A cable hose runs along the outside of a robot's upper arm and must be held at two places. This is the piece between arm and hose.

The arm is an anodised aluminium tube, 104 mm across. The hose is 30 mm across, soft and ribbed, and runs parallel to the tube with its axis 75 mm from the tube's. One strap will close round the far side of the tube and another over the hose; both will be shaped to your piece, and are 10 mm thick where their screws pass.

The hose tugs with up to 50 N along the arm as the joints move. The piece must not slip or mark the tube, and the hose must come off without loosening the grip on the arm. Indoors, 100 a year.

The outline is the same through the whole thickness, so I cut it by laser from 10 mm acetal plate. Acetal does not scratch the anodised tube and takes a thread.

Two half rings stand back to back, each with a 5 mm wall: one of 104 bore for the tube, one of 30 for the hose. A 24 mm wide bridge joins them. Each has its own pair of ears, so the hose opens while the tube stays clamped.

On the tube side the face stops 0.5 mm short of the middle, which leaves a gap for the screws to squeeze. With 200 N in each of two screws, both halves press with 400 N and hold 2 x 0.15 x 400 = 120 N against the 50 asked. The hose side closes without a gap, so it cannot crush the hose.

The ears are 10 mm deep and drilled from the edge for M4 threads, at ±62 and ±25 mm.

The model, in build123d:

```python
"""Upper saddle. Half a ring on the tube, back to back with half a ring for the hose."""

from types import SimpleNamespace as Sizes
from build123d import *

UPPER_ARM = 612
FOREARM = 572
UPPER_TUBE, FORE_TUBE = Sizes(d=104, wall=5, seat=94.8, pins=1, clamps=(206, 487)), Sizes(d=84, wall=2.5, seat=79.6, pins=-1, clamps=(150, 455))  # seat: bored in both ends; pins: the side of its ends that they lie on
HOSE_D = 30
CLAMP_T = 10
CLAMP_WALL = 5
CLAMP_GAP = 1
SPACER = 8
BOARD_GAP = 10
BOARD_T = 1.6
WASHER_T = 1
STAR_T = 2
FLAT_WALL = 0.8
REAR_PLATE = 2.5
REAR_PILOT = 1.5
OUTPUT_RING_T = 4
RING_GAP = 1.4
LARGE_COUPLING = Sizes(name="Large", seat=73.5, bore=69, deep=12, band=10, screw=(4, 12), at=5.6, count=12)
MID_COUPLING = Sizes(name="Elbow", seat=56.5, bore=52, deep=12, band=10, screw=(4, 12), at=5.6, count=8)
FORE_COUPLING = Sizes(name="Forearm", seat=47.5, bore=41.5, deep=18, band=11, screw=(4, 12), at=6, count=12)
SMALL_COUPLING = Sizes(name="Wrist", seat=43, bore=39, deep=9.5, band=8, screw=(3, 10), at=4.5, count=8)


def joint_sizes(**given):
    """A joint's sizes, with the heights that follow from them. z runs from the output's socket face to the cap, x along the branch."""
    s = Sizes(**given)
    s.seat = s.bearing_z[1] + 3  # where the gear case's flange lies in the housing
    s.gear_low = s.bearing_z[1] + 1
    s.gear_top = s.gear_low + s.cup + s.spline
    s.hub_z = s.gear_top + 1.5 - s.shaft_flange[1]  # the shaft's flange lies sunk in the wave generator
    s.seal_z = s.gear_top + 2.5
    s.front_z = s.seal_z + 5  # front rotor bearing; both bearings reach in under the windings
    s.stack_z = s.front_z + s.ball[3] + 1
    s.stator_z = s.stack_z - s.winding
    s.case_top = s.stack_z + s.stack + s.winding + 1 + REAR_PILOT
    s.rear_top = s.case_top + REAR_PLATE
    s.rear_z = s.rear_top - 1 - s.ball[3]  # rear rotor bearing
    s.star_z = s.rear_top + 0.5 + WASHER_T
    s.spring_z = s.star_z + STAR_T + WASHER_T
    s.clip_z = s.spring_z + s.spring.fitted
    s.board_z = s.rear_top + BOARD_GAP
    s.shaft_top = s.board_z - RING_GAP
    s.flat = s.shaft_bore / 2 + FLAT_WALL  # from the axis to the two flats that drive the brake washers
    s.pillar_z = s.board_z + BOARD_T + SPACER
    s.tube_top = s.board_z + BOARD_T + RING_GAP + OUTPUT_RING_T
    return s


LARGE = joint_sizes(
    name="Large", r=75, neck=74, blend=10, out=82, branch=94, top=89, low=29, high=81, wall=4, socket=LARGE_COUPLING,
    register=62, flange_r=72, mount_r=67, mount=(5, 16), ring=11, output=LARGE_COUPLING, dish=5, output_r=33, output_screw=(6, 25),
    bearing=(13, 42, 56), bearing_z=(6, 25), size=32, gear_r=55, pilot=45, cup_r=41, cup=28, spline=14, wave=12, boss=4,
    bolt_r=50, bolt=(5, 70), bolts=8, cup_bolt_r=20, cup_bolt=(8, 20), wave_r=18, wave_screw=12, shaft_flange=(22, 4.5), shaft_bore=19, tube=16,
    ball=("6805", 25, 37, 7), seal=(28, 37), stator_r=47, rotor_r=30, stack=26, winding=6, brake_r=37.5,
    spring=Sizes(d=40, t=1, free=2.3, fitted=1.4, newtons=1110), clip=Sizes(d=23, groove=22, t=1.2), dowel=Sizes(d=5, mount=12, gear=24), code_d=44.5, board=Sizes(r=62, flat=58, plugs=42, pins=(4, 4)), amps=18,
    grams=(1250, 890, 700, 220), motor=3.67, rated=280, peak=330, speed=120)
MID = joint_sizes(
    name="Elbow", r=59, neck=57, blend=7, out=62, branch=78, top=71, low=24, high=63, wall=4, socket=MID_COUPLING,
    register=47, flange_r=55.5, mount_r=51.5, mount=(4, 16), ring=11, output=MID_COUPLING, dish=5, output_r=24, output_screw=(5, 20),
    bearing=(10, 30, 42.5), bearing_z=(5, 20), size=25, gear_r=42.5, pilot=33.5, cup_r=31, cup=24, spline=10, wave=9, boss=3.5,
    bolt_r=37.5, bolt=(4, 60), bolts=6, cup_bolt_r=15, cup_bolt=(6, 12), wave_r=15, wave_screw=10, shaft_flange=(18.5, 4), shaft_bore=15, tube=13,
    ball=("6804", 20, 32, 7), seal=(22, 30), stator_r=34, rotor_r=21, stack=26, winding=4, brake_r=28,
    spring=Sizes(d=32, t=0.8, free=1.8, fitted=1.1, newtons=660), clip=Sizes(d=18, groove=17, t=1.2), dowel=Sizes(d=4, mount=12, gear=20), code_d=34.5, board=Sizes(r=50, flat=46, plugs=34, pins=(4, 2)), amps=12.5,
    grams=(600, 420, 350, 110), motor=1.54, rated=123, peak=150, speed=180)
SMALL = joint_sizes(
    name="Wrist", r=45, neck=43.5, blend=7, out=54, branch=62, top=58, low=14, high=48, wall=3.5, socket=SMALL_COUPLING,
    register=36, flange_r=42.3, mount_r=39.2, mount=(3, 12), ring=8, output=SMALL_COUPLING, dish=4, output_r=19.5, output_screw=(4, 16),
    bearing=(7, 25, 35), bearing_z=(4, 16), size=20, gear_r=35, pilot=27, cup_r=25, cup=21.5, spline=7.5, wave=7, boss=3,
    bolt_r=31, bolt=(3, 50), bolts=6, cup_bolt_r=12, cup_bolt=(5, 10), wave_r=12, wave_screw=8, shaft_flange=(15.5, 3.5), shaft_bore=11, tube=10,
    ball=("6802", 15, 24, 5), seal=(17, 25), stator_r=25, rotor_r=14.5, stack=14, winding=4, brake_r=20,
    spring=Sizes(d=24, t=0.6, free=1.25, fitted=0.8, newtons=310), clip=Sizes(d=14, groove=13.4, t=1), dowel=Sizes(d=3, mount=10, gear=16), code_d=30, board=Sizes(r=39, flat=36, plugs=26.5, pins=(2, 2)), amps=5,
    grams=(340, 240, 110, 35), motor=0.54, rated=43, peak=56, speed=180)
CORNER_HOUSING = Sizes(name="Corner", r=59, neck=48, blend=8, out=66, branch=74, top=62, low=16, high=55, wall=4, socket=FORE_COUPLING, bolt_r=44, pillar_z=112)
TUBE_ENDS = {  # coupling, tube, radius and length of the collar
    "Shoulder tube end": (LARGE_COUPLING, UPPER_TUBE, 72, 3),
    "Elbow tube end": (MID_COUPLING, UPPER_TUBE, 56, 3),
    "Corner tube end": (FORE_COUPLING, FORE_TUBE, 46, 12),
    "Wrist tube end": (SMALL_COUPLING, FORE_TUBE, 43, 3),
}
UPPER_TUBE.start = LARGE.branch + TUBE_ENDS["Shoulder tube end"][3]
UPPER_TUBE.end = UPPER_ARM - MID.branch - TUBE_ENDS["Elbow tube end"][3]
FORE_TUBE.start = CORNER_HOUSING.branch + TUBE_ENDS["Corner tube end"][3]
FORE_TUBE.end = FOREARM - SMALL.branch - TUBE_ENDS["Wrist tube end"][3]
X = Vector(1, 0, 0)
Y = Vector(0, 1, 0)
CUT = Mode.SUBTRACT


def facing(origin, z, x):
    return Plane(origin, x_dir=x, z_dir=z).location


def block(x0, x1, y0, y1, z0, z1, mode=Mode.ADD):
    add(Solid.make_box(x1 - x0, y1 - y0, z1 - z0, Plane((x0, y0, z0))), mode=mode)


def disc(d, z0, z1, mode=Mode.ADD):
    add(Solid.make_cylinder(d / 2, z1 - z0, Plane((0, 0, z0))), mode=mode)


def drill(spots, d, depth):
    """Plain holes down from each spot; a through thread is drawn so too."""
    with Locations(*spots):
        disc(d, -depth, 0.5, CUT)


def hose_x(tube):
    """From a tube's axis to the hose's."""
    return tube.d / 2 + CLAMP_WALL + 3 + HOSE_D / 2


def clamp_screws(d, at=0):
    """Where the screws of a clamp round diameter d pass its split, looking along +x."""
    return [facing((at, way * (d / 2 + CLAMP_WALL + 5), 0), X, Y) for way in (-1, 1)]


EAR = 10


def half_clamp(d, gap):
    """Half a ring with two ears, on the +x side of the split. On a tube the gap lets the screws squeeze."""
    with BuildSketch() as half:
        Circle(d / 2 + CLAMP_WALL)
        RectangleRounded(2 * EAR + gap, d + 2 * CLAMP_WALL + 20, 2)
        Circle(d / 2, mode=CUT)
        split(bisect_by=Plane.YZ.offset(gap / 2))
        fillet([v for v in half.vertices() if abs(v.X - EAR - gap / 2) < 0.01 and abs(v.Y) < d / 2 + CLAMP_WALL], 2.5)
    return half.sketch


tube = UPPER_TUBE

x = hose_x(tube)
with BuildPart() as saddle:
    extrude(half_clamp(tube.d, CLAMP_GAP), CLAMP_T / 2, both=True)
    block(tube.d / 2 + 1, x - HOSE_D / 2 - 0.5, -12, 12, -CLAMP_T / 2, CLAMP_T / 2)
    extrude(Pos(x, 0, 0) * Rot(0, 0, 180) * half_clamp(HOSE_D, 0), CLAMP_T / 2, both=True)
    drill(clamp_screws(tube.d, EAR + CLAMP_GAP / 2) + clamp_screws(HOSE_D, x), 4, EAR)

result = saddle.part
```
